Inside a motor, the outer ring of the front ball bearing (45 × 85 × 19 mm) has to be held from behind against a cap in front, with 490 N of shaft thrust pushing it backwards. Taking the bearing's rear face and axis as datum, four M4 screws arrive from the front on a 95 mm circle at 45° to the horizontal, out of the fitter's sight, and two 4 mm dowels stand 7 mm out of the bracket's hub, which ends flush with the bearing's rear face, on the same circle, left and right. The winding leaves a space 114 mm in diameter, which narrows to 101 mm between 5.5 and 9.5 mm behind the datum, the spinning rotor begins 9 mm behind the datum, and 3,000 pieces a year are wanted.

This is a flat ring that also serves as the nut for four screws. It is laser-cut from 6 mm S235, then drilled, tapped and zinc plated.

The 77 mm bore overlaps the bearing's outer ring by 4 mm and keeps clear of the turning inner ring. At 104 mm outside diameter it leaves 5 mm to the winding, or 2 mm at its rear edge, and its thickness leaves 3 mm to the rotor. The M4 threads run right through. Thrust loads each screw with only 490 / 4 = 123 N.

Until the cap's screws are in, nothing else holds the ring, so it has two 4.2 mm holes that slip over the dowels. They keep the threads in line with the screws, while the 0.2 mm of play avoids any fight with the threads over position.

The model, in CadQuery:

```python
"""Holding plate. Clamps the front bearing's outer ring from inside. z = 0 is the plate's rear face, 6 mm behind the bearing's, and Z points forward."""

import cadquery as cq

RING_LAND_D = 77
HOLDER_D, HOLDER_T = 104, 6
HOLDER_PIN_HOLE_D = 4.2
CAP_SCREW_R = 47.5

result = (
    cq.Workplane("XY")
    .circle(HOLDER_D / 2)
    .circle(RING_LAND_D / 2)
    .extrude(HOLDER_T)
    .cut(cq.Workplane("XY").polarArray(CAP_SCREW_R, 45, 360, 4).circle(4 / 2).extrude(HOLDER_T))
    .cut(cq.Workplane("XY").polarArray(CAP_SCREW_R, 0, 360, 2).circle(HOLDER_PIN_HOLE_D / 2).extrude(HOLDER_T))
)
```
